A clay extruder hangs beside a robot's tool flange from this level arm, which may see 98 N along the screw's axis and is washed down with the rest. Measured from that axis, an upright plate 80 mm wide and 8 thick has its outer face at 130 mm and supports the arm from below, with two 5 mm gussets along its sides reaching in to 60 mm; at the axis the arm is clamped between the extruder's lid, with a 34 mm spigot, and a 61 mm housing above, by six M4 screws on a 42 mm circle. Yearly need: 60. Its mass counts against the robot's payload.

A flat plate does this job, so I cut it by laser from 10 mm stainless 304, which welds to the upright and stands washing. It is 80 mm wide like the upright, and ends in a 40 mm radius round the extruder. The 34.4 mm hole passes the spigot with 0.2 mm all round, and the six 4.5 mm screw holes are drilled.

A window of 64 × 44 mm, with 8 mm corners, saves 0.22 kg of payload. It leaves two strips 18 mm wide. They are weakest where the gussets end, 60 mm from the load: 98 N × 60 mm over a section modulus of 36 × 10² / 6 = 600 mm³ gives 10 MPa. The window could be that large because the gussets stiffen the rest of its length.

The part in CadQuery (millimetres):

```python
"""Bracket shelf."""

import cadquery as cq

CLEAR = {3: 3.4, 4: 4.5, 5: 5.5, 6: 6.6, 8: 9, 10: 11, 12: 13.5, 16: 17.5}

SCREW_OUT = 130
BRACKET_W = 80
SHELF_T = 10
SHELF_WINDOW, SHELF_WINDOW_X = (64, 44, 8), -80
LID_SPIGOT = 34
LID_PCD, LID_SCREWS, LID_SCREW_D = 42, 6, 4

window_w, window_h, window_r = SHELF_WINDOW
window = (
    cq.Workplane("XY")
    .center(SHELF_WINDOW_X, 0)
    .rect(window_w, window_h)
    .extrude(SHELF_T)
    .edges("|Z")
    .fillet(window_r)
)

result = (
    cq.Workplane("XY")
    .moveTo(-SCREW_OUT, -BRACKET_W / 2)
    .lineTo(0, -BRACKET_W / 2)
    .threePointArc((BRACKET_W / 2, 0), (0, BRACKET_W / 2))
    .lineTo(-SCREW_OUT, BRACKET_W / 2)
    .close()
    .extrude(SHELF_T)
    .cut(window)
    .faces(">Z")
    .workplane(origin=(0, 0, SHELF_T))
    .hole(LID_SPIGOT + 0.4)
    # Clearance holes for the screws of the lid
    .faces(">Z")
    .workplane(origin=(0, 0, SHELF_T))
    .polarArray(LID_PCD / 2, 0, 360, LID_SCREWS)
    .hole(CLEAR[LID_SCREW_D])
)
```
